A cordless screwdriver with a round grip of 43 mm is held at the end of a robot arm between a fixed half shell and this loose half, which must let the tool be changed with a hex key. Heights count from the holder's foot: the fixed half has a solid base up to 11 mm, ends at 51, and has M3 threads in its lugs 38 mm to either side of the tool's axis, at 20 and 42, with the lugs' faces 4 mm behind the axis; the tool's slide switch begins at 55 and must stay free. The arm turns the tool with up to 0.85 N m, which the grip must take without slipping, and two clamps are needed a year.

The clamp holds by friction: 0.85 N m at a radius of 21.5 mm is 40 N round the grip, which four lightly tightened M3 screws give easily.

It is a half shell bored to the grip's 43 mm, with a flat lug 7 thick on each side. The lugs' faces stand 4 mm in front of the axis. That leaves 8 mm to the fixed half, so the screws always pull on the tool and never close the gap.

The screws pull 38 mm out, and they bend the shell most at its crown. There it is 14 thick, because the outer circle is set 6 mm forward; at the lugs' faces it is about 8.3.

It runs from 11.5, just clear of the holder's base, to 51, flush with the fixed half and 4 below the switch.

Printed in PETG with the axis upright, it needs no support, and the layers run round the grip, along the pull.

The model, in FreeCAD:

```python
"""Tool clamp."""

import math

import FreeCAD as App
import Part
from FreeCAD import Vector

X = Vector(1, 0, 0)


def on_x(points, x):
    return [Vector(x, y, z) for y, z in points]


CLEAR = {2: 2.5, 3: 3.4, 4: 4.5, 5: 5.5}  # clearance holes
HOLDER_D, HOLDER_BASE, HOLDER_H, GRIP_D, CLAMP_GAP, CLAMP_OFF = 59, 11, 51, 43, 8, 6
LUG_T, LUG_Y = 7, 45
CLAMP_SCREWS = [(s * 38, z) for s in (-1, 1) for z in (20, 42)]


def bore(shape, points, way, d, depth):
    return shape.cut([Part.makeCylinder(d / 2, depth, p, way) for p in points])


def clamp_half(way, offset, start):
    """Half the clamp with its two lugs, on the side way of the gap."""
    front = way * CLAMP_GAP / 2
    back = way * (CLAMP_GAP / 2 + LUG_T)
    grip_y = math.sqrt((GRIP_D / 2) ** 2 - front ** 2)
    holder_y = math.sqrt((HOLDER_D / 2) ** 2 - (back - offset) ** 2)

    lug_1 = Part.makePolygon([
        Vector(front, -grip_y, start),
        Vector(front, -LUG_Y, start),
        Vector(back, -LUG_Y, start),
        Vector(back, -holder_y, start),
    ])
    outside = Part.Arc(
        Vector(back, -holder_y, start),
        Vector(offset + way * HOLDER_D / 2, 0, start),
        Vector(back, holder_y, start),
    ).toShape()
    lug_2 = Part.makePolygon([
        Vector(back, holder_y, start),
        Vector(back, LUG_Y, start),
        Vector(front, LUG_Y, start),
        Vector(front, grip_y, start),
    ])
    grip = Part.Arc(
        Vector(front, grip_y, start),
        Vector(way * GRIP_D / 2, 0, start),
        Vector(front, -grip_y, start),
    ).toShape()

    half = Part.Wire(lug_1.Edges + [outside] + lug_2.Edges + [grip])
    return Part.Face(half).extrude(Vector(0, 0, HOLDER_H - start))


clamp = clamp_half(1, CLAMP_OFF, HOLDER_BASE + 0.5)
clamp = bore(clamp, on_x(CLAMP_SCREWS, CLAMP_GAP / 2), X, CLEAR[3], LUG_T)

result = clamp
Part.show(result)
```
